Inside a subwoofer's magnet stack, a part is needed that lowers the voice coil's inductance by carrying induced current, and draws heat from the coil's tail. The coil is 78.8 mm across and moves along the axis inside it. Taking the back plate's magnet face as datum, the plate has a seat 88 mm in diameter and 3 mm deep, with a 0.8 mm corner radius and an 85 mm opening through its floor. The magnets stand 48 mm high with a 90 mm bore, but fired rings can be 2% small across and 0.1 mm thin each, three to a stack. A steel top plate with an 80 mm bore lies on them and must seat fully.

Induced current needs an unbroken, conductive loop close to the coil, so this is a plain tube of 6061 aluminium with no slit. Its 80 mm bore equals the top plate's and leaves the coil 0.6 mm all round.

The small magnets set the outside. A 90 mm bore that is 2% small measures 88.2 mm, and the tube is 87.9 mm, which also drops into the 88 mm seat with room for glue. That leaves a wall of just under 4 mm.

Its height is 50 mm: 3 mm in the seat and 47 mm beside the magnets. The end stays 1 mm below a nominal stack and 0.7 mm below one that is 0.3 mm low, so it can't hold the top plate off the magnets. The bottom outer edge has a 0.6 mm chamfer to ease it into the seat's corner radius. As that radius is 0.8 mm, the chamfer doesn't quite clear it: a centred tube stands 0.014 mm off the seat's floor, and one pushed against the seat's wall rides up the radius by 0.2 mm on that side. The glue fills this, and the end room covers it, with 0.5 mm left below the top plate on a low stack. It is turned from seamless tube and parted off.

The model, in FreeCAD:

```python
"""Shorting ring. Z runs up from its seated end, which lies 3 mm below the back plate's magnet face."""

import FreeCAD as App
import Part
from FreeCAD import Vector

GLUE = 0.1
GAP_R = 40
MAGNETS = 3
MAGNET_T = 16
SHORT_SEAT_D, SHORT_SEAT_H, SHORT_END = 88, 3, 1  # the shorting ring's seat and end room; it clears fired magnets that are 2% small
SHORT_R, SHORT_H = (SHORT_SEAT_D - GLUE) / 2, SHORT_SEAT_H + MAGNETS * MAGNET_T - SHORT_END

ring = Part.makeCylinder(SHORT_R, SHORT_H)
bottom_edges = [e for e in ring.Edges if e.CenterOfMass.z < 0.01]
ring = ring.makeChamfer(0.6, bottom_edges)
ring = ring.cut(Part.makeCylinder(GAP_R, SHORT_H + 2, Vector(0, 0, -1)))

result = ring
Part.show(result)
```
